The operator sets heat and vacuum at this panel, which stands between an oven's deck, 60 mm below the line of the controls, and its hood, 53.8 mm above it and 457.6 mm wide inside. In millimetres from the centreline it holds, on that line, a snap-in switch (20 × 26) at −194, a controller (45 × 22.2 cut-out) at −132, a thermostat at −70 with a 6 mm spindle, M3 screws at ±11 and a 32 mm knob over a 280° scale, a 58 mm gauge case at 35, and 12 mm valve necks at −17.5 and 87.5; 8 mm lamps sit 36 above the line at −132 and −70. Behind its face, M4 screws go down into the deck at −215, 120 and 215, 10 back, an earth stud stands at 180, 10 back, and the hood's M4 screws come down at ±146, 44 back. Annual need: 400.

All the controls share one flat face, so I cut it from 1.2 mm DC01 steel by laser and fold it to a channel 113.8 mm high that fills the space between deck and hood. It is coated with black powder.

The foot flange is 20 mm deep and takes the deck screws. The top flange is 54 mm deep, to carry clinch nuts for the hood's screws 44 mm back. It would cover the foot screws, so three 9 mm holes in it let an M4 screw, with its 8 mm head, and the driver through from above.

The controller's opening is cut 0.3 mm larger each way, because powder narrows it. Gauge and valve holes are 0.5 mm larger than what they hold. The switch's opening and the lamps' holes get the controller's 0.3 mm too: cut to size, the same powder would leave 19.7 × 25.7 mm and 7.7 mm, where 20 × 26 and 8 are needed. So they are cut 20.3 × 26.3 mm and 8.3 mm.

The laser also engraves the dial: eleven ticks, 28° apart, which span the scale's 280°. They run from 17 to 24 mm radius, so they start 1 mm outside the knob. At 0.3 mm deep they leave 0.9 mm of sheet. Powder, at up to 0.15 mm on each wall, would fill ticks 0.3 mm wide and hide the scale, so I make them 1 mm wide and 0.7 mm stays open. White enamel, wiped into them after coating, makes them show on the black.

The part in CadQuery (millimetres):

```python
"""Fascia."""

import cadquery as cq

WIDTH = 460
DECK_Z = 535
TOP_Z = 650
SHEET = 1.2
LIP = 20
HALF = WIDTH / 2
TOP_SCREW_XS, TOP_SCREW_Y = (-146, 146), 58
PANEL_SCREW_XS = (-215, 120, 215)
CLEAR_M3 = 3.4
CLEAR_M4 = 4.5
CLINCH_M4 = 5.4
FASCIA_Y, CONTROL_Z, LAMP_Z = 14, 595, 631
SWITCH_X, CONTROLLER_X, DIAL_X, GAUGE_X, VALVE_PITCH = -194, -132, -70, 35, 105
VALVE_XS = (GAUGE_X - VALVE_PITCH / 2, GAUGE_X + VALVE_PITCH / 2)
SWITCH_CUT = (20, 26)
LAMP_D = 8
GAUGE_CASE = 58
CONTROLLER_CUT = (45, 22.2)
COAT_ROOM = 0.3  # powder narrows the openings for snap-in parts
DIAL_SCREWS = (-11, 11)
TICK_FROM, TICK_TO, TICK_W, TICK_DEEP, TICK_ANGLES = 17, 24, 1, 0.3, [230 - 28 * i for i in range(11)]
SPINDLE_D = 6
FASCIA_EARTH_X = 180
NOSE_D = 12


def control_panel(half_width, top_flange):
    """A channel between deck and hood, its face on z = 0 and the line of the controls on y = 0."""
    top, foot = TOP_Z - SHEET - CONTROL_Z, DECK_Z - CONTROL_Z
    panel = (
        cq.Workplane("YZ")
        .polyline([
            (top, -top_flange),
            (top, 0),
            (foot, 0),
            (foot, -LIP),
            (foot + SHEET, -LIP),
            (foot + SHEET, -SHEET),
            (top - SHEET, -SHEET),
            (top - SHEET, -top_flange),
        ])
        .close()
        .extrude(half_width, both=True)
    )
    panel = panel.faces(">Z[-2]").edges("|X").fillet(SHEET)
    panel = panel.faces(">Z").edges("|X").fillet(2 * SHEET)
    return panel, cq.Workplane("ZX", origin=(0, top, 0)), cq.Workplane("XZ", origin=(0, foot, 0))


fascia, top, foot = control_panel(HALF - 2 * SHEET, TOP_SCREW_Y - FASCIA_Y + LIP / 2)
face = cq.Workplane("XY")

fascia = (
    fascia
    .copyWorkplane(top)
    .pushPoints([(FASCIA_Y - TOP_SCREW_Y, x) for x in TOP_SCREW_XS])
    .hole(CLINCH_M4, 2 * SHEET)
    .copyWorkplane(top)
    .pushPoints([(-LIP / 2, x) for x in PANEL_SCREW_XS])
    .hole(9, 2 * SHEET)  # for the screwdriver
    .copyWorkplane(foot)
    .pushPoints([(x, -LIP / 2) for x in PANEL_SCREW_XS])
    .hole(CLEAR_M4, 2 * SHEET)
    .copyWorkplane(foot)
    .pushPoints([(FASCIA_EARTH_X, -LIP / 2)])
    .hole(4, 2 * SHEET)
)

fascia = (
    fascia
    .copyWorkplane(face)
    .pushPoints([(SWITCH_X, 0)])
    .rect(*[size + COAT_ROOM for size in SWITCH_CUT])
    .cutBlind(-2 * SHEET)
    .copyWorkplane(face)
    .pushPoints([(CONTROLLER_X, 0)])
    .rect(*[size + COAT_ROOM for size in CONTROLLER_CUT])
    .cutBlind(-2 * SHEET)
    .copyWorkplane(face)
    .pushPoints([(x, LAMP_Z - CONTROL_Z) for x in (CONTROLLER_X, DIAL_X)])
    .hole(LAMP_D + COAT_ROOM, 2 * SHEET)
    .copyWorkplane(face)
    .pushPoints([(DIAL_X, 0)])
    .hole(SPINDLE_D + 2, 2 * SHEET)
    .copyWorkplane(face)
    .pushPoints([(DIAL_X + x, 0) for x in DIAL_SCREWS])
    .hole(CLEAR_M3, 2 * SHEET)
    .copyWorkplane(face)
    .pushPoints([(GAUGE_X, 0)])
    .hole(GAUGE_CASE + 0.5, 2 * SHEET)
    .copyWorkplane(face)
    .pushPoints([(x, 0) for x in VALVE_XS])
    .hole(NOSE_D + 0.5, 2 * SHEET)
)

fascia = (
    fascia
    .copyWorkplane(cq.Workplane("XY", origin=(DIAL_X, 0, 0)))
    .polarArray((TICK_FROM + TICK_TO) / 2, TICK_ANGLES[0], TICK_ANGLES[-1] - TICK_ANGLES[0], len(TICK_ANGLES))
    .rect(TICK_TO - TICK_FROM, TICK_W)
    .cutBlind(-TICK_DEEP)
)

result = fascia
```
